- Packing between a flat flange and the curved inside of a telescope tube, so that the focuser stands square to the tube.
- The tube is paper, 254 mm bore, with a 48.5 mm hole for the focuser's 48 mm sleeve.
- The flange is round, 74 mm across. Its flat face lies 119 mm from the tube's axis.
- Two M4 screws pass from the wall to the flange, 31 mm either side of the sleeve's axis, along the tube. They pull everything together.
- It is in the light path's surroundings, so it should not shine. Dew can settle on it.
- 50 a year.

A 74 mm flat disc inside a 127 mm radius bore would touch at its edges and rock, as the wall curves in 5.5 mm there. The gap at the crown is 127 − 119 = 8 mm, so the saddle is 8 mm thick in the middle, with one face flat and the other on the bore's radius.

Plywood painted black suits it: the load is plain squeezing, and the router can cut the outline and then the curve with a ball mill. The outline is the flange's 74 mm circle cut to 60 mm across the tube. There the edges are still 4.4 mm thick; the full circle would run down to 2.5 mm.

A 48.5 mm hole passes the sleeve, and two 4.5 mm holes pass the screws, with about 4 mm of wood on either side.

CAD program (CadQuery, mm):

```python
"""Holder saddle. Its flat face lies on z = 0, 119 from the tube's axis, and z points out to the wall. Its back has the curve of the tube's bore."""

import cadquery as cq

INCH = 25.4
CLEAR = 4.5
TUBE_BORE = 10 * INCH
BORE_R = TUBE_BORE / 2
HOLDER_D = 48
HOLDER_HOLE = HOLDER_D + 0.5
FLANGE_D = 74
HOLDER_SCREWS = [(-31, 0), (31, 0)]
SADDLE_W, SADDLE_T = 60, 8  # between the flange and the curved wall

bore = (
    cq.Workplane("YZ", origin=(0, 0, SADDLE_T - BORE_R))
    .circle(BORE_R)
    .extrude(FLANGE_D, both=True)
)

saddle = (
    cq.Workplane("XY")
    .circle(FLANGE_D / 2)
    .circle(HOLDER_HOLE / 2)
    .pushPoints(HOLDER_SCREWS)
    .circle(CLEAR / 2)
    .extrude(SADDLE_T)
    .intersect(
        cq.Workplane("XY").box(
            2 * FLANGE_D, SADDLE_W, SADDLE_T, centered=(True, True, False)
        )
    )
    .intersect(bore)
)

result = saddle
```
